To keep a user from crushing sample tubes, the hand wheel of a press must click over at about 0.125 N m clockwise, yet drive firmly the other way. This part is the moving half of that clutch. It lies in the wheel on a 3 mm floor, slides on an 18 mm hub and is turned by the wheel through three openings of 4.4 mm radially by 4.6 mm, on a 14.5 mm mean radius. Directly under the floor is a steel ring with nine slots, 4.76 mm wide and 2.2 mm deep. A wave spring of 19 x 24 mm presses from above with 3.25 N, rising by 2.5 N per millimetre. The wheel's cup is about 62 mm across inside. It should run without grease. 800 a year.

The clutch slides on steel at every click, and acetal does that dry with little wear. It also moulds to shape, so disc and pawls are one piece.

Three pawls, 4 x 4.2 mm, pass through the floor and stand 1.96 mm into the ring's slots, short of their 2.2 mm depth. Nine slots divide evenly by three, so all pawls drop together, every 40°.

One side of each pawl is a 25° ramp, which climbs out when the wheel turns clockwise. The other side is square and drives back without slip. At full lift the spring gives 3.25 + 2.5 x 1.96 = 8.1 N. The ramp alone then resists with 8.1 N x tan 25° x 14.5 mm = 55 N mm. Friction on ramps and openings must supply the rest of the 125 N mm, so the slip point has to be tested and may need another spring.

The disc is 2 mm thick and 37 mm across, with an 18.4 mm bore that slides freely on the hub.

The model, in FreeCAD:

```python
"""Pawl disc. Sized from its underside. The pawls reach through the wheel's floor, and their ramps lead when it turns clockwise."""

import math
import FreeCAD as App
import Part
from FreeCAD import Vector

PAWLS, PAWL_R, PAWL_W, PAWL_RAMP, PAWL_DISC = 3, (12.5, 16.5), 4.2, 25, (18.4, 37, 2)
WHEEL_WALL = 3


def tan(degrees):
    return math.tan(math.radians(degrees))


def rounded_rectangle(length, width, r, z):
    x, y = length / 2, width / 2
    k = r * (1 - math.sqrt(0.5))

    def line(a, b):
        return Part.LineSegment(Vector(*a, z), Vector(*b, z)).toShape()

    def arc(a, b, c):
        return Part.Arc(Vector(*a, z), Vector(*b, z), Vector(*c, z)).toShape()

    return Part.Wire([
        line((-x + r, -y), (x - r, -y)),
        arc((x - r, -y), (x - k, -y + k), (x, -y + r)),
        line((x, -y + r), (x, y - r)),
        arc((x, y - r), (x - k, y - k), (x - r, y)),
        line((x - r, y), (-x + r, y)),
        arc((-x + r, y), (-x + k, y - k), (-x, y - r)),
        line((-x, y - r), (-x, -y + r)),
        arc((-x, -y + r), (-x + k, -y + k), (-x + r, -y)),
    ])


def tub(size, r, z0, z1, draft):
    """A rounded rectangle at z0 that grows by the draft toward z1."""
    grow = abs(z1 - z0) * tan(draft)
    wires = [rounded_rectangle(size[0] + 2 * g, size[1] + 2 * g, r + g, z) for z, g in ((z0, 0), (z1, grow))]
    return Part.makeLoft(wires, True, True)


PAWL_LIFT = PAWL_W * tan(PAWL_RAMP)


def round_pawls(shape):
    placed = shape.translated(Vector(sum(PAWL_R) / 2, 0, 0))
    return [placed.rotated(Vector(0, 0, 0), Vector(0, 0, 1), 360 * k / PAWLS) for k in range(PAWLS)]


(bore, outside, high), long, half, tip = PAWL_DISC, PAWL_R[1] - PAWL_R[0], PAWL_W / 2, -WHEEL_WALL - PAWL_LIFT

ramp_points = [
    Vector(-long, -half - 1, -WHEEL_WALL + tan(PAWL_RAMP)),
    Vector(-long, half + 1, tip - tan(PAWL_RAMP)),
    Vector(-long, -half - 1, tip - 1),
]
ramp = Part.Face(Part.makePolygon(ramp_points + ramp_points[:1])).extrude(Vector(2 * long, 0, 0))
pawl = tub((long, PAWL_W), 0.3, tip, 0, 0.5).cut(ramp)

disc = Part.makeCone(outside / 2 - 0.05, outside / 2, high)
disc = disc.cut(Part.makeCone(bore / 2 + 0.05, bore / 2, high))
disc = disc.multiFuse(round_pawls(pawl)).removeSplitter()

result = disc
Part.show(result)
```
